Users of our shaking incubator draw out a flask tray several times a day, often in gloves. Please design the handle by which they pull it and push it home.

The tray is a 5 mm aluminium plate, 850 mm wide. Take the middle of its front edge, on the top face, as datum. The handle stands on the top face. The largest flasks come as close as 32 mm behind the front edge, so that strip is the room available; there is ample height. Four fingers must fit through without touching the glass.

Drawing the tray takes up to 40 N. Someone may also lean on the handle with 150 N while the tray is out. It stays on the tray at up to 400 rpm and 65 °C, gets splashed with culture medium and is wiped with 70% ethanol, so it should have no corners that hold dirt. One per tray, 1,200 a year.

A plain bow of round rod gives a grip with nothing to trap dirt. It is bent from 8 mm stainless 304 and polished, which suits spills and ethanol and needs no tool of its own.

- **Opening:** the legs are 114 mm apart at their centres and the bar's centre is 46 mm up. That leaves 106 × 42 mm clear for four gloved fingers.
- **Place:** 10 mm behind the front edge. The rod's rear side is then 18 mm from the largest flask at its widest.
- **Lean:** taken as a simple beam, the bar sees 150 N × 114 mm / 4 / 50 mm³ = 85 MPa, well within what 304 carries.
- **Pull:** 20 N on each leg at 46 mm gives 20 × 46 / 47 = 20 MPa at the tapped foot.
- **Fixing:** both ends are tapped M4, for countersunk screws from under the tray, so the top face stays free of screw heads.

The bends have a 12 mm radius at the rod's centre line.

The model, in OpenSCAD:

```openscad
// Tray handle. The origin is midway between its feet, on the tray's top face,
// 10 mm behind the middle of the front edge.

$fn = 96;

SIDES = [-1, 1];
HANDLE_W = 114;
HANDLE_H = 46;
ROD_D = 8;
ROD_R = 12;
eps = 0.01;

// Holes that reach depth to both sides of the XY plane.
module holes(spots, d, depth = 5) {
    for (p = spots)
        translate(p)
            cylinder(d = d, h = 2 * depth, center = true);
}

// Upside-down U; w and h are measured to the rod's centre line.
module bent_rod(w, h, d = ROD_D, radius = ROD_R) {
    for (s = SIDES)
        rotate([0, 0, s < 0 ? 180 : 0]) {
            // leg
            translate([w / 2, 0, 0])
                cylinder(d = d, h = h - radius + eps);
            // bend
            translate([w / 2 - radius, 0, h - radius])
                rotate([90, 0, 0])
                    rotate_extrude(angle = 90)
                        translate([radius, 0])
                            circle(d = d);
        }
    // grip
    translate([0, 0, h])
        rotate([0, 90, 0])
            cylinder(d = d, h = w - 2 * radius + 2 * eps, center = true);
}

difference() {
    bent_rod(HANDLE_W, HANDLE_H);
    holes([for (s = SIDES) [s * HANDLE_W / 2, 0, 0]], 4, 10);
}
```
